- This lid closes the housing of a satellite link antenna on top of a drone. Signals pass through it.
- It goes onto a round base of 130 mm outside diameter. From the seam a lip of 126 mm rises 4.5 mm.
- Four beads, each 16 degrees long, stand 0.7 mm proud of the lip. Their crests lie 2.4 to 2.7 mm above the seam.
- The antenna stays below the seam.
- It is pressed on by hand and prised off with a coin at one bead, where a notch in the base, 14 mm wide and 1.5 mm deep from the seam, lets the coin in under the rim. It must stay on in flight.
- Exposed to drizzle, sun and days of 40 degrees.
- 50 a year.

Signals rule out metal, and the quantity doesn't justify a mould, so this is a PA12 powder print. The shape is a plain shallow cup, 130 mm across and 21 mm high, with a 16 mm outer radius that sheds water. Wall and top are 1.8 mm thick.

The bore is 126.4 mm, which leaves 0.2 mm all round the lip. The beads measure 127.4 mm across, so the rim has to flex by 0.5 mm at each one. Then they drop into a 127.8 mm groove that holds the lid without strain.

The groove has sloping flanks, so a coin's push is enough to release it. It runs all the way round, which lets the lid go on at any angle. A small bevel at the mouth starts it on the lip.

The model, in build123d:

```python
"""Dome lid."""

from build123d import *

DOME_R = 65
DOME_SEAM = 31
DOME_H = 52


def figure(points, plane=Plane.XY, radius=0.0):
    """A sketch through corners (u, v) or (u, v, radius)."""
    with BuildSketch(plane) as sketch:
        Polygon(*[p[:2] for p in points], align=None)
        for u, v, *r in points:
            if r or radius:
                fillet(sketch.vertices().sort_by_distance((u, v, 0))[0], r[0] if r else radius)
    return sketch.sketch


def turned(profile, axis=Axis.Z):
    """A body of revolution from points (along the axis, diameter[, corner radius])."""
    plane = Plane((0, 0, 0), axis.direction, (1, 0, 0) if axis == Axis.Y else (0, 1, 0))
    with BuildPart() as body:
        revolve(figure([(a, d / 2, *r) for a, d, *r in profile], plane), axis)
    return body.part


r, h, room = 2 * DOME_R, DOME_H - DOME_SEAM, 2 * DOME_R - 3.6

result = turned([(h, 0), (h, r, 16), (0.8, r), (0, r - 1.6), (0, room + 0.8), (0.4, room), (1.7, room), (2.4, room + 1.4), (3.2, room + 1.4), (4.4, room), (h - 1.8, room, 14.2), (h - 1.8, 0)])
```
